Two thin steel links pull each finger of a prosthetic hand closed. They hang side by side on one crank pin, 2.02 mm in diameter, with 7.2 mm between their inner faces. Nothing else keeps them from wandering inward along the pin, and that is what this part is for. Their other ends straddle the nut that draws them, which is 7 mm wide.

When the finger is fully curled, the face of a fixed post comes within 1.64 mm of the pin's axis, between the links. The part is dropped between the links first, and the pin is pushed through afterwards. It carries no pull, only light side rubbing as the links turn, and it gets no oil after assembly. Four hands' worth is sixteen pieces; the year needs 480.

A plain sleeve on the pin does this. Free-cutting brass is quick to turn from bar and rubs well on steel without oil.

The post sets the outside. With 1.64 mm from pin axis to post, a 3 mm sleeve centred on the pin passes with 0.14 mm to spare at full curl, and with 0.10 mm when its loose bore lets it sit 0.04 mm nearer the post; a 3.5 mm one would strike. The bore is 2.1 mm, loose on the pin, so the pin finds its way through a sleeve that lies unheld between the links. That leaves a wall of 0.45 mm, enough for a part without load.

The length is 7.0 mm, the same as the nut's width. The links keep 0.2 mm of play and cannot bind, yet stay in line with their pull. A small chamfer at one end breaks the outer edge.

The model, in build123d:

```python
"""Link spacer."""

from build123d import *

LINK_PIN = 2
NUT = (5, 7, 7.7)
LINK_SPACER = (3, LINK_PIN + 0.1, NUT[1])


def outline(*corners):
    """The face inside corners (x, y) or (x, y, fillet radius)."""
    face = Face(Wire.make_polygon([c[:2] for c in corners]))
    for x, y, radius in (c for c in corners if len(c) > 2):
        face = face.fillet_2d(radius, [face.vertices().sort_by_distance((x, y, 0))[0]])
    return face


def turned(profile, mode=Mode.ADD):
    """Revolves a profile of (radius, z) about z."""
    revolve(Plane.XZ * outline(*profile), Axis.Z, mode=mode)


def bush_profile(outside, inside, length):
    return [(inside / 2, 0), (outside / 2, 0), (outside / 2, length - 0.3), (outside / 2 - 0.15, length), (inside / 2, length)]


with BuildPart() as spacer:
    turned(bush_profile(*LINK_SPACER))

result = spacer.part
```
